Under a laser-cutting table, a scrap tray rolls in from the front and stands beneath three chutes. Your part closes the gap between chutes and tray, so that fumes are drawn from the table and not from the floor. It also leads the tray in and stops it at the rear.

Datum: floor, tray's centreline, middle of the tray's length.
- Tray: 420 wide, 2700 long, rim at 117.
- Its wheels, 80 in diameter, stand outside the side walls.
- Chutes: 330 x 400 outside (across x along) in 2 mm sheet, centred at -940, 90 and 1120, front negative. Their lower edges are at 124 and can carry the part.
- Cross-tubes of the bed pass overhead at 175.

Hot dross falls through. One person pushes the tray in without seeing its far end. We build 300 of these a year.

One long lid with turned-down edges does all three jobs. It is 2 mm DC01, laser-cut and folded, and welded under the chutes.

The top's upper face lies at 124, so its underside clears the rim by 5 mm. The sides also leave 5 mm each, enough for a tray that rolls in slightly askew. They reach down 36 mm, to 88, and so overlap the rim by 29 mm while staying 8 mm above the wheels.

At the front both sides flare out 25 mm over a length of 70, which catches a tray that comes in off-centre. The rear edge is folded down too. It closes that end and stops the tray, with 0.5 mm left when the tray is in place.

Three windows of 326 x 396 match the inside of the chutes, so no ledge collects dross. The bends have a 6 mm inside radius.

CAD program (CadQuery, mm):

```python
"""Tray guide. Hangs on three chutes and shuts a tray from above. Its sides, flared in front, guide the tray; its rear flange stops it."""

import math
import cadquery as cq

SHEET, PANEL_BEND = 2, 6  # thickness of the sheet; inside radius of its bends
CROSS_W = 150
BED_FRONT = 300
BED_REAR = 4460
BAY = 1030
STATIONS = [BED_FRONT + CROSS_W / 2 + k * BAY for k in range(4)] + [BED_REAR - CROSS_W / 2]
BAYS = [y + BAY / 2 for y in STATIONS[:3]]
TRAY_Y = 1830
TRAY_LENGTH = 2700
TRAY_WIDTH = 420
TRAY_FLOOR = 12
TRAY_DEPTH = 105
TRAY_RIM = TRAY_FLOOR + TRAY_DEPTH
TRAY_GAP = 5
GUIDE_TOP, GUIDE_DEEP, GUIDE_FLARE, CHUTE = TRAY_RIM + TRAY_GAP + SHEET, 36, (25, 70), (330, 400)

half, rear = TRAY_WIDTH / 2 + TRAY_GAP + SHEET, TRAY_LENGTH / 2 + SHEET + 0.5
front, relief = -TRAY_LENGTH / 2, 2 * PANEL_BEND
bottom = GUIDE_TOP - GUIDE_DEEP
outer = PANEL_BEND + SHEET  # outside radius of the bends
corner = SHEET + 0.2  # setback of the sheets at the open rear corners

# Top and sides, bent from one sheet
channel = (
    cq.Workplane("XZ", origin=(0, rear - outer, 0))
    .moveTo(-half, bottom)
    .lineTo(-half, GUIDE_TOP - outer)
    .tangentArcPoint((outer, outer))
    .lineTo(half - outer, GUIDE_TOP)
    .tangentArcPoint((outer, -outer))
    .lineTo(half, bottom)
    .lineTo(half - SHEET, bottom)
    .lineTo(half - SHEET, GUIDE_TOP - outer)
    .tangentArcPoint((-PANEL_BEND, PANEL_BEND))
    .lineTo(-half + outer, GUIDE_TOP - SHEET)
    .tangentArcPoint((-PANEL_BEND, -PANEL_BEND))
    .lineTo(-half + SHEET, bottom)
    .close()
    .extrude(rear - outer - front)
)

# Rear flange: its bend ends where the side bends begin, its flat reaches into the corners
flange = (
    cq.Workplane("YZ")
    .moveTo(rear - 2 * outer, GUIDE_TOP)
    .lineTo(rear - outer, GUIDE_TOP)
    .tangentArcPoint((outer, -outer))
    .lineTo(rear, bottom)
    .lineTo(rear - SHEET, bottom)
    .lineTo(rear - SHEET, GUIDE_TOP - outer)
    .tangentArcPoint((-PANEL_BEND, PANEL_BEND))
    .lineTo(rear - 2 * outer, GUIDE_TOP - SHEET)
    .close()
    .extrude(half - outer, both=True)
    .union(
        cq.Workplane("XY", origin=(0, rear - SHEET / 2, bottom))
        .rect(2 * (half - corner), SHEET)
        .extrude(GUIDE_DEEP - outer)
    )
)

# Flare in front of a side, below the relief
turn = math.atan2(*GUIDE_FLARE)
cos, sin = math.cos(turn), math.sin(turn)
bend_x, bend_y = half + PANEL_BEND, front - relief + PANEL_BEND * math.tan(turn / 2)
tip_x, tip_y = half + GUIDE_FLARE[0], front - relief - GUIDE_FLARE[1]
flare = (
    cq.Workplane("XY", origin=(0, 0, bottom))
    .moveTo(half, front)
    .lineTo(half, bend_y)
    .tangentArcPoint((bend_x - PANEL_BEND * cos, bend_y - PANEL_BEND * sin), relative=False)
    .lineTo(tip_x, tip_y)
    .lineTo(tip_x - SHEET * cos, tip_y - SHEET * sin)
    .lineTo(bend_x - outer * cos, bend_y - outer * sin)
    .tangentArcPoint((half - SHEET, bend_y), relative=False)
    .lineTo(half - SHEET, front)
    .close()
    .extrude(GUIDE_DEEP - relief)
)

# Rear end of a side, beyond its bend
tail = cq.Workplane("XY").box(SHEET, outer - corner, GUIDE_DEEP - outer, centered=False).translate(
    (half - SHEET, rear - outer, bottom)
)

windows = (
    cq.Workplane("XY", origin=(0, 0, GUIDE_TOP - 6))
    .pushPoints([(0, y - TRAY_Y) for y in BAYS])
    .rect(*[size - 2 * SHEET for size in CHUTE])
    .extrude(12)
    .edges("|Z")
    .fillet(2)
)

result = (
    channel.union(flange)
    .union(flare)
    .union(flare.mirror("YZ"))
    .union(tail)
    .union(tail.mirror("YZ"))
    .cut(windows)
)
```
